- Carries the rotating cap and propeller of a drone's outrunner motor. Heights are from the motor's mounting face, and nothing may go below it.
- Two bearings, 15 mm bore, at 4 to 11 mm and 36 to 43 mm. Their inner rings are 19.2 mm across and must slide on without force.
- The cap's underside is at 55 mm and its top at 63 mm. The propeller hub sits on that, and both centre on a 15 mm bore that ends at 68.5 mm.
- Hub and cap have four 5.5 mm holes on a 31 mm circle. The cap alone has two 4.5 mm holes on the same circle, 45 degrees from them.
- Up to 270 N of thrust, in either direction, since half the motors hang inverted. 15 N m passes from cap to propeller, at up to 3,450 rpm.
- Wet air. Make 960 a year.

Torque enters at the cap and leaves at the propeller just above it. A 40 mm flange under the cap joins them, with four M5 and two M4 threads through its 6 mm. The shaft below carries only thrust and side loads, so it can be hollow, with a 10 mm bore.

Thrust goes both ways. An 18.5 mm collar rests on the upper bearing's inner ring and stays inside its 19.2 mm. Under the lower bearing a 14.3 mm groove takes a circlip.

The journals are 14.975 mm, so the bearings slide on and retaining compound fills the gap. Above the flange a 14.96 mm spigot reaches 68 mm and centres cap and hub. Stainless 303 turns freely and needs no plating on the seats. Both seats are ground in one holding, so that they share an axis.

The model, in CadQuery:

```python
"""Motor shaft."""

import cadquery as cq

LEAD_IN = 0.5
BEARING_W = 7
BEARING_AT = (4, 36)
JOURNAL_D = 14.975
SHAFT_D, SHAFT_END, SHAFT_COLLAR, SHAFT_BORE = 15, 1, 18.5, 10
FLANGE_D, FLANGE_FROM, FLANGE_TO, HUB_PCD, SPIGOT_TO = 40, 49, 55, 31, 68
COLLAR_FILLET = 1
CIRCLIP_GROOVE = 14.3
CIRCLIP_SLOT = 1.1

flange = cq.Workplane("XY", origin=(0, 0, FLANGE_FROM))
HUB_SCREWS = flange.polarArray(HUB_PCD / 2, 45, 360, 4).circle(5 / 2).extrude(FLANGE_TO - FLANGE_FROM)
BELL_SCREWS = flange.polarArray(HUB_PCD / 2, 0, 360, 2).circle(4 / 2).extrude(FLANGE_TO - FLANGE_FROM)

r, spigot, groove, top = JOURNAL_D / 2, SHAFT_D / 2 - 0.02, BEARING_AT[0], BEARING_AT[1] + BEARING_W

# half section, drawn as (radius, z), revolved about z
shaft = (
    cq.Workplane("XZ")
    .moveTo(SHAFT_BORE / 2, SHAFT_END)
    .lineTo(r - LEAD_IN, SHAFT_END)
    .lineTo(r, SHAFT_END + LEAD_IN)
    .lineTo(r, groove - CIRCLIP_SLOT)
    .lineTo(CIRCLIP_GROOVE / 2, groove - CIRCLIP_SLOT)
    .lineTo(CIRCLIP_GROOVE / 2, groove)
    .lineTo(r, groove)
    .lineTo(r, top)
    .lineTo(SHAFT_COLLAR / 2, top)
    .lineTo(SHAFT_COLLAR / 2, FLANGE_FROM - COLLAR_FILLET)
    .tangentArcPoint((SHAFT_COLLAR / 2 + COLLAR_FILLET, FLANGE_FROM), relative=False)
    .lineTo(FLANGE_D / 2, FLANGE_FROM)
    .lineTo(FLANGE_D / 2, FLANGE_TO)
    .lineTo(spigot, FLANGE_TO)
    .lineTo(spigot, SPIGOT_TO - LEAD_IN)
    .lineTo(spigot - LEAD_IN, SPIGOT_TO)
    .lineTo(SHAFT_BORE / 2, SPIGOT_TO)
    .close()
    .revolve(360, (0, 0, 0), (0, 1, 0))
    .cut(HUB_SCREWS)
    .cut(BELL_SCREWS)
)

result = shaft
```
